All cables from a robot's cabinet plug in here, on a panel that closes a downward opening of 138 x 116 mm in the cast base. Taking the opening's centre as datum, the base has M4 threads at (±55, ±65) and (±76, 0) mm, and a soft seal runs along that line. The panel carries two bulkhead connectors, each with a cut-out of 86 x 35 mm, four M4 screws on 103 x 32 mm and a flange of 113 x 43 mm. It also takes a battery holder with an M20 neck, a 26 mm rim outside and a 24 mm hexagon nut inside. Someone may tug a plug with 150 N. The air is dusty, with splashes. Yearly need: 200.

Everything here is a hole in a flat plate, so it is laser-cut from 5052 sheet, then tapped and painted.

The connectors stand with their long side across the 116 mm of the opening. Their screws, at ±51.5 mm, still come out inside it. Along the 138 mm I place the connectors at +44 and -12 mm, which leaves 13 mm between their flanges, and the battery holder at -54 mm. The nut's corners then clear the opening's edge by about 1 mm, so the row just fits.

The thickness is 4 mm, so that the connectors' M4 screws can hold in the plate itself: nearly six turns of thread for about 38 N each. The connectors need no loose nuts behind.

Outside, the plate measures 166 x 144 mm with 20 mm corners. That puts a 14 mm band round the opening for the seal, with the screws in its middle.

The model, in OpenSCAD:

```openscad
// Connector panel. z = 0 is its inner face.

$fn = 96;

BAY_L = 166;
BAY_W = 144;
BAY_RIM = 14;
BAY_CORNER = 20;
PANEL_T = 4;
POWER_X = 44;                // size 16B bulkhead housings
SIGNAL_X = -12;
SOCKET_CUT = [86, 35];
SOCKET_HOLES = [103, 32];
HOLDER_X = -54;
HOLDER_THREAD = 20;
CLEAR_M4 = 4.5;
SOCKET_SCREW_D = 4;

PANEL_HOLES = [
    for (x = [-55, 55], side = [-1, 1]) [x, side * (BAY_W - BAY_RIM) / 2],
    for (end = [-1, 1]) [end * (BAY_L - BAY_RIM) / 2, 0]
];
SOCKET_EARS = [for (a = [-1, 1], b = [-1, 1]) [a * SOCKET_HOLES[0] / 2, b * SOCKET_HOLES[1] / 2]];

module rounded_rectangle(size, r) {
    offset(r = r)
        square([size[0] - 2 * r, size[1] - 2 * r], center = true);
}

module holes(points, d) {
    for (p = points)
        translate(p)
            circle(d = d);
}

module socket() {
    rounded_rectangle(SOCKET_CUT, 2);
    holes(SOCKET_EARS, SOCKET_SCREW_D);
}

linear_extrude(height = PANEL_T)
    difference() {
        rounded_rectangle([BAY_L, BAY_W], BAY_CORNER);
        for (x = [POWER_X, SIGNAL_X])
            translate([x, 0])
                rotate(90)
                    socket();
        holes(PANEL_HOLES, CLEAR_M4);
        holes([[HOLDER_X, 0]], HOLDER_THREAD + 0.5);
    }
```
